Eight spring contacts in a network jack need their tips kept apart and held at one height, and the plug needs an end stop. One part behind the plug does both. It also holds the contacts down in their beds.

Datum: centreline; y 0 at the module's front stop, rearward positive; z 0 at its lowest face; mm.

It stands on an insulating floor at z 4.2 with two 1.0 holes at x ±5.05, y −7.4, open below at z 3.6. The plug stops at y −8.6; its clip end needs 6.3 of width above z 8.85. Behind, the metal nose has a step at y −5.6 above z 10.4, broken in the middle by the clip's channel, 6.3 wide; beside the channel its ceiling is at z 10.94, and its sides are at x ±5.94.

Contacts: 0.48 wide, pitch 1.02. Free tips end at y −7.6, top z 6.84, and want about 0.3 of preload. Their lower legs, top z 2.25, lie in a cross slot 7.88 wide, y −6.43 to −5.57.

200,000 a year.

Touching live contacts and metal at once calls for an insulator. PA6 V0, injection moulded, gives thin ribs and pegs that can be headed with heat.

The block is 11.7 mm wide and 3.0 mm deep. Eight slots, 0.6 mm wide, open to the front and leave 0.42 mm ribs between the tips. Their roofs lie at z 6.57, which holds the free tips down by about 0.28 mm, so all eight start at one height. A 0.8 mm back wall closes the slots behind them.

The plug presses mostly below the nose's step, which the top, at z 10.85, overlaps by nearly 0.5 mm on either side of the clip's channel. So the step holds only the top of the block; the foot is held by the bar in the floor's cross slot, and the floor in turn ends against the nose. A 6.5 mm recess clears the plug's clip end.

Below, a bar 7.82 mm wide reaches down to z 2.25 and holds the contacts' legs in their beds. Two 0.9 mm pegs pass through the floor and are staked to 1.4 mm heads.

CAD program (FreeCAD, mm):

```python
"""Comb."""

import FreeCAD as App
import Part
from FreeCAD import Vector
from math import radians, tan

SIDES = (-1, 1)
BELLY = 2.6
FLOOR = 0.95
DECK = BELLY + FLOOR
JACK_FLOOR = 4.2
JACK_ROOF = 11.05
CLIP_SLOT = 6.3
PLUG_STOP = -8.6
PIVOT_Z = 1.95
CRANK = 1.15
PIN_Z = PIVOT_Z - CRANK
PIN_D = 0.9
SLIDER_TOP = PIN_Z + PIN_D / 2
INSERT_WIDTH = 11.7
KEEL_Z = SLIDER_TOP + 0.05
CONTACTS = 8
PITCH = 1.02
CONTACT_THICK = 0.4
CONTACT_ANGLES = (5, 27)
GROOVE, GROOVE_Z, HAIRPIN_Y, KINK_Y, TIP_Y, PRELOAD = 0.6, KEEL_Z + 0.5, -15.4, -12.3, -7.6, 0.1
BED_Z = GROOVE_Z + 0.05
TANG_WIDTH = 0.68
COMB_BACK, COMB_STEP, COMB_TOP = (-6.4, -5.6), 8.85, JACK_ROOF - 0.2
PEG_D = 0.9
PEG_HEAD = (1.4, 0.35)
COMB_PEG = (5.05, -7.4)
LINER_Z = (DECK + 0.05, 7.5)
CONTACT_X = [(n - (CONTACTS - 1) / 2) * PITCH for n in range(CONTACTS)]
LEG_Z = BED_Z + CONTACT_THICK / 2
KNEE_Z = LEG_Z + 1.95
KINK_Z = KNEE_Z + (KINK_Y - HAIRPIN_Y) * tan(radians(CONTACT_ANGLES[0]))
TIP_Z = KINK_Z + (TIP_Y - KINK_Y) * tan(radians(CONTACT_ANGLES[1]))


def span(width, middle=0):
    return middle - width / 2, middle + width / 2


def block(x, y, z):
    """A box between two x, two y and two z."""
    return Part.makeBox(x[1] - x[0], y[1] - y[0], z[1] - z[0], Vector(x[0], y[0], z[0]))


def stud_end(diameter, head, staked):
    """Radius and height of a stud's end: its head, or the plain length that is upset into it."""
    return (head[0] / 2, head[1]) if staked else (diameter / 2, head[1] * (head[0] / diameter) ** 2)


staked = True

comb = block(span(INSERT_WIDTH), (PLUG_STOP, COMB_BACK[1]), (JACK_FLOOR, COMB_TOP))
comb = comb.cut(block(span(CLIP_SLOT + 0.2), (PLUG_STOP, COMB_BACK[0]), (COMB_STEP, COMB_TOP)))  # room for the plug's nose
for x in CONTACT_X:
    comb = comb.cut(block(span(GROOVE, x), (PLUG_STOP, COMB_BACK[0]), (JACK_FLOOR, TIP_Z - PRELOAD)))
comb = comb.fuse(
    block(span(2 * CONTACT_X[-1] + TANG_WIDTH), COMB_BACK, (BED_Z + CONTACT_THICK, JACK_FLOOR))
)  # holds the contacts in their beds

end_radius, end_height = stud_end(PEG_D, PEG_HEAD, staked)
for side in SIDES:
    x, y = side * COMB_PEG[0], COMB_PEG[1]
    peg = Part.makeCylinder(PEG_D / 2, JACK_FLOOR - LINER_Z[0], Vector(x, y, LINER_Z[0]))
    end = Part.makeCylinder(end_radius, end_height, Vector(x, y, LINER_Z[0] - end_height))
    comb = comb.fuse(peg).fuse(end)

result = comb.removeSplitter()
Part.show(result)
```
